Two of these pins carry the 6.5 kg lid of a waffle iron, at about 235 °C. Counting inward from the underside of the head, each passes three disc springs and a friction washer (8.2 mm bore, 16 mm outside, 4 mm high together when pressed to about 950 N), then a fixed iron lug 11 mm wide with an 8.2 mm bore, and 0.3 mm of play. It ends in the lid's arm, 13 mm wide and tapped M6 x 1, where an M4 set screw from the arm's back bears on its thread and locks it against the friction washer's drag. The pin must set the springs' height without adjustment, and turns with the lid. If the lid is flung onto its stop, one pin may see an estimated 1,500 N sideways. Yearly need is 3,000.

The springs' height has to come out right without a fitter's judgement, so the pin is a shoulder screw. Its plain shank is 4 + 11 + 0.3 = 15.3 mm long and seats hard on the arm. At 8 mm diameter it turns in the lug with 0.2 mm of play.

It is turned from stainless 420 and hardened, since the shank rubs in iron. A flung lid bends the shank at its shoulder with 1,500 N x 5.8 mm, or about 173 MPa. Tightening to 7 N m pulls up to 7 / (0.2 x 0.006) = 5.8 kN, which is about 336 MPa in the 4.7 mm neck behind the thread. Hardened 420 carries each; a shoulder that lifts would load the neck further, so fling a lid in tests.

The thread runs 1 mm past the arm, so the end chamfer lies outside it. The 11 mm head covers the springs' bore and has a 5 mm hexagon socket.

The model, in FreeCAD:

```python
"""Hinge pin. A shoulder screw: its M6 draws the shoulder tight on the lid's arm, which fixes the springs' load. Its shank turns in the lower lug."""

import math

import FreeCAD as App
import Part
from FreeCAD import Vector

LUG_W = 13
EYE_W = 11
SIDE_PLAY = 0.3
EYE_D = 8.2
BRAKE_T = 1
DISCS = 3
PIN_HEAD_D, PIN_HEAD_H, PIN_KEY, PIN_THREAD, PIN_TIP = 11, 4.5, 5, 6, 1
PIN_D, PIN_NECK_D, PIN_NECK_L, PIN_SOCKET = EYE_D - 0.2, 4.7, 2, 2.5
PIN_PLAIN = (DISCS + 1) * BRAKE_T + EYE_W + SIDE_PLAY
PIN_L = PIN_PLAIN + LUG_W + PIN_TIP


def turned(*outline):
    """A round body about z from (radius, z) corners."""
    points = [Vector(r, 0, z) for r, z in outline]
    face = Part.Face(Part.makePolygon(points + points[:1]))
    return face.revolve(Vector(0, 0, 0), Vector(0, 0, 1), 360)


head, shank, thread, neck = PIN_HEAD_D / 2, PIN_D / 2, PIN_THREAD / 2, PIN_NECK_D / 2
pin = turned((0, -PIN_L), (thread - PIN_TIP, -PIN_L), (thread, PIN_TIP - PIN_L), (thread, -PIN_PLAIN - PIN_NECK_L),
             (neck, -PIN_PLAIN - PIN_NECK_L), (neck, -PIN_PLAIN), (shank, -PIN_PLAIN), (shank, 0),
             (head, 0), (head, PIN_HEAD_H - 0.5), (head - 0.5, PIN_HEAD_H), (0, PIN_HEAD_H))
key_r = PIN_KEY / 2 / math.cos(math.pi / 6)
corners = [Vector(key_r * math.cos(i * math.pi / 3), key_r * math.sin(i * math.pi / 3), PIN_HEAD_H) for i in range(6)]
socket = Part.Face(Part.makePolygon(corners + corners[:1])).extrude(Vector(0, 0, -PIN_SOCKET))
floor = PIN_HEAD_H - PIN_SOCKET
drill_point = turned((0, floor - 0.3 * PIN_KEY), (PIN_KEY / 2 - 0.02, floor), (0, floor))

result = pin.cut(socket).cut(drill_point)
Part.show(result)
```
